- Lower bone of a robotic thumb; three a year. Datum: its knuckle pin. x across, y towards the palm, z up the thumb.
- Knuckle: 2 mm pin in two lugs 11.4 mm apart. Each lug is 2 mm thick and 3.1 mm in radius round the pin.
- Upper joint: 2 mm pin at y = 3, z = 23, through the thumb tip's tongue, 6.2 mm wide.
- A pushrod drives the bone with up to 25 N. It turns on a sleeve held by a 2 mm screw, 11 mm from the knuckle and 37° below +y. The sleeve must stand outside the lug, from x = 8.5.
- A link between x = 0.1 and 3.1, but only up to x = 2.1 within 6.5 mm of its lower end, crosses the bone from y = 4.9, z = 3.3 to y = -2.8, z = 24.4, and moves as the thumb bends.

The crossing link decides the layout. The bone has to be open in the middle, so above its hub it becomes two cheeks, 2 mm thick and 6.8 mm apart. They also form the fork for the tip. The bottom of the opening slopes 35° down towards the palm, the side where the link comes in.

The hub is 10.8 mm wide and has 0.3 mm beside each lug. The lever is 3 mm thick and lies inside the lug. At its end a boss reaches round the lug's edge to x = 8.5, where the sleeve sits.

At the lever's root, 25 N x 8.5 mm on a section of 3 x 5.4 mm gives about 15 MPa, and the offset boss adds twist. So I run the lever's upper edge onto the shank as a web.

It is printed solid in PLA on its side, with support, so the layers follow both cheeks and lever. The holes through both cheeks are reamed in line.

CAD program (OpenSCAD, mm):

```openscad
// Thumb segment. A flat bar with a hub, a lever and a fork.

$fn = 96;
eps = 0.01;

PIN_D = 2;
RUN_PLAY = 0.03;  // of a reamed hole on the pin that turns in it
FREE_D = PIN_D + RUN_PLAY;
PUSH_D = PIN_D + 0.01;  // reamed in the cheeks: the pin is pushed in by hand, and turns in the tongue between them
LONG_GRIP = 16;
PILOT_2 = 1.6;  // for 2 mm tapping screws
EDGE_BREAK = 0.3;
FINGER_W = 10.8;
CHEEK_T = 2;
FORK_W = FINGER_W - 2 * CHEEK_T;
TONGUE_R = 2.5;
LEVER_L = 11;
LEVER_R = 2.4;
THUMB_JOINT = [3, 23];
THUMB_LEVER_ANGLE = -37;
THUMB_LEVER_END_X = 8.5;
THUMB_LEVER_BOSS_L = 5;
THUMB_LEVER_T = 3;
THUMB_LEVER_ROOT = [[2.5, 0.35], 2.7];
THUMB_LEVER_WEB_Z = 3;  // the lever's upper flank runs this far up the shank
THUMB_LEVER_X = FINGER_W / 2 - THUMB_LEVER_T;
SEGMENT_T = 4;
SHANK_Z = 4;
THUMB_WINDOW_Z = 6;
SILL_ANGLE = -35;
THUMB_KNOTS = [[[0, 15], SEGMENT_T / 2], [THUMB_JOINT, 2.8]];

function polar(radius, angle) = radius * [cos(angle), sin(angle)];

lever_end = polar(LEVER_L, THUMB_LEVER_ANGLE);

// Outline of a link through its knots [point, radius], with straight flanks from each to the next.
module bar(knots) {
    for (i = [0 : len(knots) - 2])
        hull()
            for (knot = [knots[i], knots[i + 1]])
                translate(knot[0]) circle(knot[1]);
}

// Disc centred on z = 0, with both rims chamfered.
module broken_disc(r, width) {
    hull() {
        cylinder(r = r, h = width - 2 * EDGE_BREAK, center = true);
        cylinder(r = r - EDGE_BREAK, h = width, center = true);
    }
}

// Solid link through its knots, with the edges of its two side faces chamfered.
module broken_bar(knots, width) {
    for (i = [0 : len(knots) - 2])
        hull()
            for (knot = [knots[i], knots[i + 1]])
                translate(knot[0]) broken_disc(knot[1], width);
}

// Hole across the link, with a lead-in in the face where the pin enters.
module pin_hole(face, d, at) {
    translate([at[0], at[1], face]) mirror([0, 0, 1]) {
        translate([0, 0, -eps])
            cylinder(d = d, h = LONG_GRIP + PIN_D + eps);
        translate([0, 0, -eps])
            cylinder(r1 = d / 2 + EDGE_BREAK + eps, r2 = d / 2, h = EDGE_BREAK + eps);
    }
}

// Drawn in the side view: x runs along the part's y, y along its z, and z along its x.
module segment() {
    difference() {
        union() {
            difference() {
                broken_bar(concat([[[0, 0], TONGUE_R], [[0, SHANK_Z], SEGMENT_T / 2]], THUMB_KNOTS), FINGER_W);
                // window, its sill sloped for the crossing link
                linear_extrude(FORK_W, center = true)
                    translate([0, THUMB_WINDOW_Z])
                        rotate(SILL_ANGLE)
                            translate([-THUMB_JOINT[1], 0])
                                square(2 * THUMB_JOINT[1]);
            }
            translate([0, 0, THUMB_LEVER_X])
                linear_extrude(THUMB_LEVER_T) {
                    rotate(THUMB_LEVER_ANGLE)
                        bar([[[0, 0], SEGMENT_T / 2], THUMB_LEVER_ROOT, [[LEVER_L, 0], LEVER_R]]);
                    bar([[[0, THUMB_LEVER_WEB_Z], SEGMENT_T / 2], [lever_end, LEVER_R]]);
                }
            // the lever's end reaches round the lug
            translate([0, 0, FINGER_W / 2 - eps])
                linear_extrude(THUMB_LEVER_END_X - FINGER_W / 2 + eps)
                    bar([[polar(LEVER_L - THUMB_LEVER_BOSS_L, THUMB_LEVER_ANGLE), LEVER_R], [lever_end, LEVER_R]]);
        }
        pin_hole(FINGER_W / 2, FREE_D, [0, 0]);
        pin_hole(FINGER_W / 2, PUSH_D, THUMB_JOINT);
        translate(lever_end)
            cylinder(d = PILOT_2, h = 2 * THUMB_LEVER_END_X + 2, center = true);
    }
}

rotate([90, 0, 90]) segment();
```
